To empty a pool robot, its owner lifts the filter basket out by a grip on the inside of the front rim. Design that grip.

- Datum: the middle between two screw holes in the upright rim, 106 mm apart and level. The rim is 3.6 mm thick there. The holes are 3.3 mm and suit 2.9 x 9.5 mm thread-forming screws, driven from outside.
- Height: a ledge 2.5 mm wide lies 2.6 mm below the holes' axis along the rim, and the shut lid 3.4 mm above it.
- The basket weighs up to 35 N as it leaves the water.
- Room for three or four wet fingers; no sharp edges.
- It must not hide much of the basket's mouth, through which the basket is rinsed; debris drops out through its hinged floor.
- Chlorinated water and sun.
- 60,000 a year.

The room is only 6 mm high, so the grip has to be a flat bow. It is 5.4 mm thick, 112 mm wide and reaches 34 mm in from the rim. The opening behind the bar is about 100 x 20 mm, for the fingertips. They come up into it from below, where the ledge leaves 17.5 mm, and an adult's are some 12 to 15 mm thick. A reach of 26 mm would leave only 9.5 mm, and wet fingers couldn't hook round the bar.

Each arm is 6.4 mm wide, with a 2.3 mm pilot hole 10 mm deep in its end. At 35 N an arm carries 17.5 N at a lever of 27 mm, 473 N mm, which is about 16 MPa at its root. The bar is 14 mm wide and hollowed from below, which keeps its walls near 2.2 mm. With the load spread over 60 mm of fingers it bends with 17.5 x 38 = 665 N mm, or about 25 MPa at its lower edges. Polypropylene takes that for a short lift. Each arm also pries on its screw with 473 / 2.8, about 170 N; that joint has to be tested.

That lever of 2.8 mm needs the arm's upper edge to press on the rim. So the arms' ends are flat, at the 1 degree by which the rim's inner face leans outward going up. With draft both ways they would touch the rim only in a ridge at the screws' height, their upper edges would stand 0.2 mm off it, and the grip would rock.

It is injection moulded, parted at mid-height with 3 degrees of draft both ways. Draft alone would leave each edge a bare corner of 93 degrees, and the fingers bear on those round the hollow, so all edges that the hand touches have a radius of 0.5 mm. One slide draws both pilot holes and forms the flat ends of the arms.

CAD program (build123d, mm):

```python
"""Basket grip. A bow on the inside of the front rim; its origin lies on the rim between its screws."""

import math
from build123d import *

DRAFT = 1
FINE_DRAFT = 0.6  # ribs, bores and deep walls
SIDES = (1, -1)
PILOT_S = 2.3
GRIP_X = 53
GRIP_REACH = 34  # leaves the fingertips 17.5 between the rim's ledge and the bar
ACROSS = Plane.YZ  # sketches of (y, z), drawn out along x
ALONG = Plane.XZ  # sketches of (x, z), drawn out along -y


def lean(height, angle=DRAFT):
    return abs(height) * math.tan(math.radians(angle))


def outline(corners, inset=0.0):
    """A closed outline through corners (u, v) or (u, v, radius), moved in by inset."""
    spots = [Vector(c[0], c[1]) for c in corners]
    turn = math.copysign(1, sum(a.cross(b).Z for a, b in zip(spots, spots[1:] + spots[:1])))
    ends = []
    for k, corner in enumerate(corners):
        come, go = (spots[k] - spots[k - 1]).normalized(), (spots[(k + 1) % len(spots)] - spots[k]).normalized()
        left, bend = Vector(-come.Y - go.Y, come.X + go.X), math.copysign(1, come.cross(go).Z)
        at = spots[k] + left * (turn * inset / (1 + come.dot(go)))
        if len(corner) < 3 or not corner[2]:
            ends.append((at,))
            continue
        r, half = max(corner[2] - inset * turn * bend, 0.3), math.acos(come.dot(go)) / 2
        ends.append((at - come * r * math.tan(half), at + (go - come).normalized() * r * (1 / math.cos(half) - 1), at + go * r * math.tan(half)))
    edges = []
    for here, there in zip(ends, ends[1:] + ends[:1]):
        edges += [Edge.make_three_point_arc(*here)] if len(here) == 3 else []
        edges.append(Edge.make_line(here[-1], there[0]))
    return Wire(edges)


def oblong(w, h, r=0, at=(0, 0)):
    return [(at[0] + a * w / 2, at[1] + b * h / 2, r) for a, b in ((1, -1), (1, 1), (-1, 1), (-1, -1))]


def spanning(u0, u1, v0, v1, r=0):
    return oblong(abs(u1 - u0), abs(v1 - v0), r, ((u0 + u1) / 2, (v0 + v1) / 2))


def both_sides(half):
    return [*half, *[(-c[0], *c[1:]) for c in reversed(half) if c[0]]]


def stack(levels, plane=Plane.XY):
    """Straight walls between outlines, each (height, wire)."""
    return Solid.make_loft([wire.moved(plane.offset(h).location) for h, wire in levels], ruled=True)


def prism(corners, start, end, draft=0.0, inset=0.0, plane=Plane.XY):
    """An outline drawn out from start to end; it narrows on the way by draft."""
    if not draft:
        return Solid.extrude(Face(outline(corners, inset)).moved(plane.offset(start).location), plane.z_dir * (end - start))
    return stack([(start, outline(corners, inset)), (end, outline(corners, inset + lean(end - start, draft)))], plane)


def peg(at, d, start, end, draft=FINE_DRAFT, plane=Plane.XY):
    """A boss or core pin of diameter d at start, which narrows toward end."""
    foot = Plane(plane.from_local_coords((*at, start)), x_dir=plane.x_dir, z_dir=plane.z_dir * math.copysign(1, end - start))
    return Solid.make_cone(d / 2, d / 2 - lean(end - start, draft), abs(end - start), foot) if draft else Solid.make_cylinder(d / 2, abs(end - start), foot)


bow = both_sides([(GRIP_X + 3.2, -1), (GRIP_X + 3.2, GRIP_REACH, 8)])
with BuildPart() as grip:
    add([prism(bow, 0, 2.9, 3), prism(bow, 0, -2.5, 3)])
    add(prism([(-5, -5), (lean(5), -5), (-lean(5), 5), (-5, 5)], -60, 60, plane=ACROSS), mode=Mode.SUBTRACT)  # flat ends, which lean with the rim's inner face
    add([prism(both_sides([(GRIP_X - 3.2, -1), (GRIP_X - 3.2, GRIP_REACH - 14, 4)]), 0, end, -3) for end in (3, -3)], mode=Mode.SUBTRACT)
    add(prism(spanning(-GRIP_X + 1, GRIP_X - 1, GRIP_REACH - 11.8, GRIP_REACH - 2.2, 3), -3, 0.7, 3), mode=Mode.SUBTRACT)
    fillet([e for e in grip.edges() if not -2.4 < e.center().Z < 2.8 and e.center().Y > 1], 0.5)  # all upper and lower edges but those against the rim
    add([peg((s * GRIP_X, 0), PILOT_S, 1, -10, 0, ALONG) for s in SIDES], mode=Mode.SUBTRACT)

result = grip.part
```
